At the elbow of a picking robot, one arm tube has to carry two ball pins. Design the piece between them.

The datum is the tube's axis, in the plane of the ball centres; x runs across, y up, z outward along the arm. The tube, 316 stainless and 52 mm across, ends at z = -6, with a 45.4 mm bore 3.5 mm deep. The balls sit at x = ±55, y = -28.5 and point outward. Each pin's shoulder lies 14 mm inside its ball centre and has a 13 mm collar. Behind it come a pilot, 8.5 mm across and 3 long, and an M8 stud that reaches 13.5 mm in all.

A rod loads each ball with up to 720 N at rated torque, and with 1.8 kN if the arm is blocked, in changing directions. It moves fast, so mass counts. Food drops below it, and it is hosed daily. The tube must stay closed. 180 a year, on three-axis machines.

I need a cap for the tube and two arms for the pins, and one flat piece of 316 can be both. It is 12 mm thick plus a 3 mm spigot, so it is milled from stock over 15 mm thick, in two set-ups.

A 52 mm disc matches the tube. Its spigot, 45.36 mm across and 3 long, centres it for welding. A 40 mm pocket behind leaves a 4 mm floor, which closes the tube and saves weight. An arch between the lugs saves more.

The lugs end at x = ±41, where the pins' shoulders bear, and are 13 mm high. Nearer the disc they grow to 15 mm. There 720 N × 28 mm bends a section of about 285 mm³, after thread and chamfer: 71 MPa, and 177 when blocked, below yield. A 5 mm fillet leads into the disc.

Each lug has a reamed 8.5 mm seat before its M8 thread, so the pilot and not the thread places the ball. The seats are cut after welding, since heat would move them. The outer edges have a 2.5 mm chamfer.

CAD program (CadQuery, mm):

```python
"""Arm yoke."""

import math
import cadquery as cq

RUN = 0.04                                   # running play on a diameter
ARM_D = 52
BALL_DROP = 28.5
ARM_SEAT_D = 45.4
ARM_SPIGOT = 3
CAP_POCKET_D = 40
YOKE_FLOOR = 4
YOKE_T, LUG_X, LUG_H, YOKE_BLEND, YOKE_EDGE = 12, 41, 13, 5, 2.5
LUG_STEP_X, LUG_STEP_H, LUG_STEP_RUN = 29, 2, 3
ARCH_W, ARCH_TOP, ARCH_BLEND = 48, -27.5, 10
BALL_THREAD = 8
BALL_STUD_L = 13.5
BALL_PILOT = (8.5, 3)
PITCH = {3: 0.5, 4: 0.7, 5: 0.8, 6: 1, 8: 1.25, 16: 2}
TAP_DRILL = {3: 2.5, 4: 3.3, 5: 4.2, 6: 5, 8: 6.8, 16: 14}


def sin(degrees):
    return math.sin(math.radians(degrees))


def cos(degrees):
    return math.cos(math.radians(degrees))


ARM_SPIGOT_D = ARM_SEAT_D - RUN
BALL_TAP_L = BALL_STUD_L + 2


def point_depth(d):
    return d / 2 * cos(59) / sin(59)


def drill_depth(size, depth):
    return depth + 2 * PITCH[size]


def yoke_blank():
    top, bottom = LUG_H / 2 - BALL_DROP, -BALL_DROP - LUG_H / 2
    step, foot = top + LUG_STEP_H, LUG_STEP_X + LUG_STEP_RUN
    neck = math.sqrt((ARM_D / 2) ** 2 - step ** 2)

    def upright_at(*xs):
        return lambda e: any(abs(abs(e.Center().x) - x) < 0.01 for x in xs)

    return (
        cq.Workplane("XY")
        .workplane(offset=-YOKE_T / 2)
        .moveTo(-ARCH_W / 2, bottom)
        .threePointArc((0, ARCH_TOP), (ARCH_W / 2, bottom))
        .lineTo(LUG_X, bottom)
        .lineTo(LUG_X, top)
        .lineTo(foot, top)
        .lineTo(LUG_STEP_X, step)
        .lineTo(neck, step)
        .threePointArc((0, ARM_D / 2), (-neck, step))
        .lineTo(-LUG_STEP_X, step)
        .lineTo(-foot, top)
        .lineTo(-LUG_X, top)
        .lineTo(-LUG_X, bottom)
        .close()
        .extrude(YOKE_T)
        .edges("|Z").filter(upright_at(neck, foot)).fillet(YOKE_BLEND)
        .edges("|Z").filter(upright_at(ARCH_W / 2)).fillet(ARCH_BLEND)
    )


def ball_pin_hole():
    """A reamed seat for the pin's pilot, and the thread behind it."""
    r, depth = BALL_PILOT[0] / 2, BALL_PILOT[1] + 0.5
    core, bottom = TAP_DRILL[BALL_THREAD], drill_depth(BALL_THREAD, BALL_TAP_L)
    return (
        cq.Workplane("XY", origin=(LUG_X, -BALL_DROP, 0))
        .polyline([
            (0, 0),
            (0, r + 0.3),
            (-0.3, r),
            (-depth, r),
            (-depth - 0.6, BALL_THREAD / 2),
            (-BALL_TAP_L, BALL_THREAD / 2),
            (-BALL_TAP_L, core / 2),
            (-bottom, core / 2),
            (-bottom - point_depth(core), 0),
        ])
        .close()
        .revolve(360, (0, 0, 0), (1, 0, 0))
    )


yoke = (
    yoke_blank()
    .faces(">Z").edges()
    .filter(lambda e: abs(e.Center().x) < LUG_X - 0.01)
    .chamfer(YOKE_EDGE)
)

end = -YOKE_T / 2 - ARM_SPIGOT
spigot = (
    cq.Workplane("XY")
    .workplane(offset=end)
    .circle(ARM_SPIGOT_D / 2)
    .extrude(-end)
    .faces("<Z").edges().chamfer(0.5)
)
pocket = (
    cq.Workplane("XY")
    .workplane(offset=YOKE_T / 2 - YOKE_FLOOR)
    .circle(CAP_POCKET_D / 2)
    .extrude(-YOKE_T)
)
pin_hole = ball_pin_hole()

result = (
    yoke.union(spigot)
    .cut(pocket)
    .cut(pin_hole)
    .cut(pin_hole.mirror("YZ"))
)
```
